This is the round top of a floor robot. It hides the dust bin and carries the brand's print. Zero is the robot's middle, on the deck.

- The top lies flush with the rim around it, 7 mm up. The rim's inner radius is 120 mm. The outline is unbroken, with no scoop or handle.
- Three sprung hooks, 6 mm wide, stand at a radius of 113.5 mm: one in front, the others 120° to each side. Each has a barb that points 0.9 mm outward, 2.9 to 3.2 mm up, with a 45° underside. The hooks end 5 mm up.
- A button ring, 25 mm across, comes through 78 mm behind the middle.
- The bin's cover, 148 x 93 mm, is centred 14.5 mm behind and stands 3.2 mm up. It and the deck may carry a leaning hand.
- One hand opens it with at most 10 N and finds at least 15 mm for the fingers.
- 200,000 a year.

With no grip allowed, the lid has to lift its own front edge. I mould it in ABS as a 1.6 mm plate, 232 mm across, with a skirt that stands on the deck.

A rib 76 mm behind the middle is the pivot. Behind it, skirt and ribs are cut away in a wedge that is 4.7 mm deep at the rear edge, so a push there rocks the lid. The front rises (116 + 76) x 4.7/40 = 22.6 mm. The rim takes 7 mm of that, so the fingers get 15.6 mm. A wedge of 4.5 mm would leave them 14.6 mm, 0.4 mm too little.

With the wedge alone, one hand couldn't open it. The lid's 80 g or so lie 77 mm ahead of the pivot, so the front would drop back when the push ends, and the raised edge is some 220 mm from the push. So a magnet under the lid holds it tipped, 24 mm behind the pivot and set aslant, so that it then lies flat on a steel disc in the deck. The weight asks 0.8 x 77/24 = 2.6 N there, so I order a neodymium magnet, 8 x 1.5 mm, that holds 5 N on that disc; the fingers then turn the lid about its rear edge, 16 mm behind the magnet, and pull it off with 5 x 16/232 = 0.3 N on top of the lid's weight. While the lid is shut, the magnet hangs 2.8 mm above the disc and pulls too little to tip it.

The magnet is glued into a ring under the lid. Until the glue has set, a clamp on the rear edge holds the lid tipped on a flat steel plate, which draws the magnet flush with the wedge. Of the deck's designer I ask the steel disc, 12 x 0.5 mm, glued flush into a recess 100 mm behind the middle.

A bead 0.8 mm deep runs round inside the skirt and catches the three hooks. 8 N near the rear edge gives 8 x 29/189 = 1.2 N at the front hook, and the lid's weight takes some of that. So the bead's holding side leans 25° from upright, to slip off easily. This release must be tested.

Two long ribs, 20 mm each side of the middle, clear the bin's cover by 0.5 mm and come down on it under a hand. The button's hole is 26 mm, with a collar below.

The part in FreeCAD (millimetres):

```python
"""Lid. It is flush and has no grip: a push on its rear edge frees the front hook and tips the front edge up for the fingers.

Heights are from the robot's floor, so the deck is at z = 62; front is -y."""

import math
import FreeCAD as App
import Part
from FreeCAD import Vector

WALL = 1.6
RIB = 1.2
DRAFT, RIB_DRAFT, SHUT_DRAFT = 1, 0.6, 4
FAR = 400  # a cutter that runs past the whole body
TOP = 69  # rim and lid
LID_R = 116
DECK = 62  # floor of the groove round the lid
BUTTON_AT = (0, 78)
SURROUND_D = 25
LID_SKIRT_R, LID_BEAD, LID_BEAD_Z = LID_R - 1.5, 0.8, 64
LID_BARB = LID_BEAD + 0.1
LID_RAMP, LID_CREST = 25, 0.4  # the bead's holding side, in degrees from upright, and its land
LID_PIVOT_Y, LID_DIP = 76, 4.7  # push to open: 8 N behind the button rocks the lid on this line, and its front rises 22.6
MAGNET, MAGNET_AT = (8, 1.5), (0, LID_PIVOT_Y + 24)  # diameter and thickness; it holds the lid tipped, on a steel disc flush in the deck
LID_RIBS_X, LID_SPINE_X = 81, 20
BIN_FRONT = -31
BIN_REAR = 60
BIN_WALL = 1.2
BIN_TOP = 64
BIN_L, BIN_Y = BIN_REAR - BIN_FRONT, (BIN_REAR + BIN_FRONT) / 2


def lean(height, draft=DRAFT):
    return abs(height) * math.tan(math.radians(draft))


def pin(d, root, tip, at):
    """A round boss or core pin from height root to height tip, d across at its tip."""
    radii = (d / 2 + lean(tip - root), d / 2)
    if tip < root:
        radii = radii[::-1]
    return Part.makeCone(*radii, abs(tip - root), Vector(*at, min(root, tip)))


def pad(w, length, root, tip, at, draft=RIB_DRAFT):
    """A rib, block or pocket from height root to height tip, w by length at its root."""
    corners = [(-1, -1), (1, -1), (1, 1), (-1, 1), (-1, -1)]
    sections = []
    for z, inset in ((root, 0), (tip, lean(tip - root, draft))):
        x, y = w / 2 - inset, length / 2 - inset
        sections.append(Part.makePolygon([Vector(at[0] + i * x, at[1] + j * y, z) for i, j in corners]))
    return Part.makeLoft(sections, True, True)


def turned(points):
    """A section of (radius, height) points revolved about z."""
    section = Part.makePolygon([Vector(r, 0, z) for r, z in points + points[:1]])
    return Part.Face(section).revolve(Vector(0, 0, 0), Vector(0, 0, 1), 360)


def prism_x(points, length):
    """A section of (y, z) points, extruded along x to both sides."""
    section = Part.makePolygon([Vector(-length / 2, y, z) for y, z in points + points[:1]])
    return Part.Face(section).extrude(Vector(length, 0, 0))


def lid_relief():
    """The wedge that is left free under the lid behind its pivot, so that it can rock."""
    return prism_x([(LID_PIVOT_Y, DECK), (2 * LID_R - LID_PIVOT_Y, DECK), (2 * LID_R - LID_PIVOT_Y, DECK + 2 * LID_DIP)], FAR)


def magnet_ribs():
    """Two ribs that back the magnet; their ends slant with the wedge and leave 0.1 for glue."""
    wedge = lid_relief().translated(Vector(0, 0, MAGNET[1] + 0.1))
    return [
        pad(RIB, MAGNET[0] + 1, TOP - WALL, DECK + 2.5, (MAGNET_AT[0] + side * MAGNET[0] / 4, MAGNET_AT[1])).cut(wedge)
        for side in (-1, 1)
    ]


under, bead_r, tube_r = TOP - WALL, LID_SKIRT_R - LID_BEAD, SURROUND_D / 2 + 1.8
bead_top = LID_BEAD_Z + LID_BARB
crest = bead_top - LID_BEAD / math.tan(math.radians(LID_RAMP))
over_bin, reach = BIN_TOP + BIN_WALL + 0.5, lambda offset: math.sqrt((bead_r - 2) ** 2 - offset**2)

lid = turned([(0, TOP), (LID_R - 0.12, TOP), (LID_R, DECK), (LID_SKIRT_R + 0.2, DECK), (bead_r, crest - LID_CREST), (bead_r, crest), (LID_SKIRT_R, bead_top), (LID_SKIRT_R - 0.05, under), (0, under)])
lid = lid.makeFillet(0.6, [e for e in lid.Edges if e.CenterOfMass.z > TOP - 0.01])
lid = lid.fuse(pin(2 * tube_r, under, DECK + 2.5, BUTTON_AT))
lid = lid.cut(pin(SURROUND_D + 1, DECK + 2.5, TOP, BUTTON_AT))

# ribs: the pivot, two beside the bin, and two spines that also come down on the bin when a hand leans on the lid
ribs = []
for side in (-1, 1):
    ribs.append(pad(LID_RIBS_X - LID_SPINE_X, RIB, under, DECK, (side * (LID_RIBS_X + LID_SPINE_X) / 2, LID_PIVOT_Y - RIB / 2)))
    ribs.append(pad(RIB, 2 * reach(LID_RIBS_X), under, DECK + 0.5, (side * LID_RIBS_X, 0)))
    ribs.append(pad(RIB, 2 * reach(LID_SPINE_X), under, DECK, (side * LID_SPINE_X, 0)))
lid = lid.fuse(ribs).removeSplitter()
lid = lid.cut(pad(4 * LID_SPINE_X, BIN_L + 6, DECK, over_bin, (0, BIN_Y), SHUT_DRAFT))

# ring that the magnet is glued into; the wedge trims it
lid = lid.fuse(pin(MAGNET[0] + 0.3 + 2 * RIB, under, DECK, MAGNET_AT))
lid = lid.cut(pin(MAGNET[0] + 0.3, DECK, under, MAGNET_AT))
lid = lid.fuse(magnet_ribs()).removeSplitter()
lid = lid.cut(lid_relief())

result = lid.removeSplitter()
Part.show(result)
```
